- Streamlined top cover of an underwater vehicle. It floods freely, carries glued-on foam, and is taken off for service. Five a year; tooling money is short.
- Datum: the middle of the hull, on its axis. x across, y aft, z up.
- Hull: caps 250 mm across, to y ±314. Hoops over it reach z 132.
- Lifting eyes: at x ±40, y ±280, 36 mm wide, standing up to z 169. They stay on when the cover lifts off.
- Seats: two beams with tops at z 0, M5 screws at x ±219, y ±280.
- Foam blocks: tops at z 0, from x 124 to 238 on each side, glued up into the cover.
- Sonar: upright at y −492, 70 mm across its clamp ring, and must see forward.
- Bow screws: two M4 on each side of the cover's bow, with rubber washers and nuts. They clamp only the skin.
- Switch, charge port and vent: on the stern cap at z 78, x −42 to 42, used by hand with the cover on.
- Sun, salt and deck knocks.

ASA stands sun and salt and is coloured through. With five covers a year and little tooling money, I vacuum-form it over one raised tool. A laminate would need a tool as well, and hours of hand work for each cover.

Forming asks for a shape that draws off upward, so the skin narrows from a 600 mm wide rim at z −50 to a small crown at z 145. That clears the hoops by 10 mm at the middle, under a 3 mm wall. Flat wings, with their undersides at z 0, rest on the beams and give the outer part of the foam a plane to be glued to.

The openings are cut afterwards. Four 40 mm holes pass the 36 mm eyes, so the cover lifts off over them. A 74 mm notch in the bow clears the sonar's ring by 2 mm a side. A 140 x 62 mm hand hole lies above and behind the switch and charge port. Most of the air leaves by the hand hole and the eye holes, and three 10 mm holes along the crown let out the last of it. The four 4.5 mm holes in the bow take screws that hold no other part, so these holes and their screws can be left out.

CAD program (build123d, mm):

```python
"""Shell. It lifts off over the eye bolts. The hull's axis, the brief's z 0, is at z 880 here."""

import math
from build123d import *

CLEAR = {3: 3.4, 4: 4.5, 5: 5.5, 6: 6.6, 10: 10.5}
BEAM_Y = 280
EYE_X = 40
SHELL_Z, WING_Z, CROWN_Z, SHELL_WALL = 830, 883, 1025, 3
SHELL_LINES = [
    (SHELL_Z, [(32, -535), (98, -478), (138, -388), (205, -372), (300, -352), (300, -285), (300, 0), (300, 285), (300, 410), (205, 420), (130, 428), (45, 436)]),
    (846, [(32, -533), (97, -476), (137, -386), (204, -369), (298, -349), (298, -284), (298, 0), (298, 284), (298, 408), (204, 418), (129, 426), (45, 434)]),
    (868, [(30, -527, 876), (94, -472, 876), (136, -382), (201, -360), (291, -337), (291, -276), (291, 0), (291, 276), (291, 400), (203, 413), (128, 421), (44, 429)]),
    (WING_Z, [(29, -518, 893), (92, -466, 891), (135, -378, 883), (192, -344), (262, -316), (264, -255), (264, 0), (264, 255), (264, 370), (190, 395), (124, 410), (43, 420)]),
    (WING_Z, [(28, -510, 903), (90, -460, 900), (134, -374, 887), (180, -336), (234, -302), (234, -235), (234, 0), (234, 235), (234, 340), (178, 380), (120, 402), (42, 413)]),
    (WING_Z, [(27, -502, 912), (88, -454, 908), (133, -370, 889), (168, -330), (204, -291), (204, -215), (204, 0), (204, 215), (204, 315), (166, 365), (116, 394), (41, 406)]),
    (WING_Z, [(26, -494, 921), (86, -448, 916), (131, -366, 893), (154, -325), (166, -280), (166, -200), (166, 0), (166, 200), (166, 290), (152, 348), (112, 386), (40, 399)]),
    (940, [(22, -455, 952), (72, -420, 952), (112, -362, 948), (135, -318, 942), (141, -270), (141, -190), (141, 0), (141, 190), (141, 275), (132, 330), (96, 368), (34, 380)]),
    (1021, [(14, -370, 1015), (44, -358, 1016), (68, -335, 1018), (84, -305), (88, -260), (88, -180), (88, 0), (88, 180), (88, 260), (82, 310), (60, 338), (21, 348)]),
    (CROWN_Z, [(2, -305), (6, -303), (9, -298), (11, -285), (12, -250), (12, -170), (12, 0), (12, 170), (12, 250), (11, 283), (8, 296), (3, 300)]),
]  # half outlines from bow to stern, from the rim up to the crown; the skin is faired inside them
SHELL_SCREW_X, EYE_HOLE, NOTCH_W = 219, 40, 74
BOW_SCREWS = [(171, -371, 865), (121, -410, 884)]
HAND_HOLE, HAND_HOLE_Y, HAND_HOLE_CORNER = (140, 62), 357, 20
SONAR_Y = -492
X = Vector(1, 0, 0)
Z = Vector(0, 0, 1)
CUT = Mode.SUBTRACT


def seat(origin, z=Z, x=None):
    """A place with its z, and if it matters its x, pointing the given ways."""
    return Location(Plane(origin, x_dir=x or (X if abs(Vector(z).X) < 1e-6 else Z.cross(z)), z_dir=z))


def pair_of(x, y=0.0, z=0.0):
    return [(-x, y, z), (x, y, z)]


def mirrored(half):
    return [*half, *((-p[0], *p[1:]) for p in reversed(half))]


def oblong(length, width, radius=0.0, at=(0, 0)):
    with BuildSketch(mode=Mode.PRIVATE) as sketch:
        with Locations(at):
            if 2 * radius >= min(length, width):
                SlotOverall(max(length, width), min(length, width), rotation=90 * (width > length))
            elif radius:
                RectangleRounded(length, width, radius)
            else:
                Rectangle(length, width)
    return sketch.sketch


def pad(sketch, start, end, plane=Plane.XY, mode=Mode.ADD):
    """Extrudes a sketch between two heights above a plane."""
    extrude(plane.offset(min(start, end)) * sketch, abs(end - start), dir=plane.z_dir, mode=mode)


def drill(points, out, d, depth, lead_in=0.0):
    """Holes into a face that looks toward out."""
    with Locations(*(seat(p, out) for p in points)):
        Cylinder(d / 2, depth, align=(Align.CENTER, Align.CENTER, Align.MAX), mode=CUT)
        if lead_in:
            Cone(d / 2, d / 2 + lead_in, lead_in, align=(Align.CENTER, Align.CENTER, Align.MAX), mode=CUT)


def faired(points, steps, closed):
    """Points on the cubic B-spline that the given ones control."""
    p = [points[-1], *points, *points[:2]] if closed else [points[0] * 2 - points[1], *points, points[-1] * 2 - points[-2]]
    spots = [(k, i / steps) for k in range(len(p) - 3) for i in range(steps)] + ([] if closed else [(len(p) - 4, 1)])
    return [(p[k] * (1 - t) ** 3 + p[k + 1] * (3 * t ** 3 - 6 * t * t + 4) + p[k + 2] * (3 * t * (1 + t - t * t) + 1) + p[k + 3] * t ** 3) / 6 for k, t in spots]


def faired_rings(lines):
    rings = [faired([Vector(*(*p, z)[:3]) for p in mirrored(half)], 3, True) for z, half in lines]
    return list(zip(*(faired(list(rib), 4, False) for rib in zip(*rings))))


def loop_through(points):
    """A smooth closed line, in two halves that meet at the same slope."""
    half, closed = len(points) // 2, [*points, *points[:2]]
    slopes = lambda start: [(closed[k + 1] - points[k - 1]) / 2 for k in (start, start + half)]
    return Wire([Edge.make_spline(closed[k:k + half + 1], slopes(k), parameters=list(range(half + 1)), scale=False) for k in (0, half)])


def ring_normal(rings, i, j):
    row = rings[i]
    return (row[(j + 1) % len(row)] - row[j - 1]).cross(rings[min(i + 1, len(rings) - 1)][j] - rings[max(i - 1, 0)][j]).normalized()


def skin(lines, wall=0.0):
    """A smooth solid lofted from an open rim to a small flat crown; with a wall, the room inside it."""
    rings = faired_rings(lines)
    if wall:
        way = math.copysign(1, lines[-1][0] - lines[0][0])
        inner = [[p - ring_normal(rings, i, j) * wall * way for j, p in enumerate(row)] for i, row in enumerate(rings)]
        inner[0] = [Vector(p.X, p.Y, lines[0][0]) for p in inner[0]]
        inner[-1] = [Vector(p.X, p.Y, lines[-1][0] - way * wall) for p in inner[-1]]
        rings = inner
    return Solid.make_loft([loop_through(row) for row in rings])


def sonar_notch():
    return oblong(NOTCH_W, 3 * NOTCH_W, NOTCH_W / 2, (0, SONAR_Y - NOTCH_W))


def bow_screws():
    """Where the four screws in the shell's bow sit on its skin, and the way out at each."""
    rings = faired_rings(SHELL_LINES)
    spots = [(p, ring_normal(rings, i, j)) for i, row in enumerate(rings) for j, p in enumerate(row)]
    return [min(spots, key=lambda s: (s[0] - Vector(near)).length) for near in mirrored(BOW_SCREWS)]


def hand_hole():
    """Behind the main switch, the charge port and the vent."""
    return oblong(*HAND_HOLE, HAND_HOLE_CORNER, (0, HAND_HOLE_Y))


with BuildPart() as part:
    add(skin(SHELL_LINES))
    add(skin(SHELL_LINES, SHELL_WALL), mode=CUT)
    pad(sonar_notch(), SHELL_Z - 1, CROWN_Z, mode=CUT)
    pad(hand_hole(), WING_Z, CROWN_Z, mode=CUT)
    for at, out in bow_screws():
        drill([at + out], out, CLEAR[4], SHELL_WALL + 2)
    drill([p for y in (-BEAM_Y, BEAM_Y) for p in pair_of(EYE_X, y, CROWN_Z + 1)], Z, EYE_HOLE, 30)
    drill([p for y in (-BEAM_Y, BEAM_Y) for p in pair_of(SHELL_SCREW_X, y, WING_Z + 1)], Z, 7, 10)
    drill([(0, y, CROWN_Z + 1) for y in (-150, 0, 150)], Z, 10, 10)  # air vents

result = part.part
```
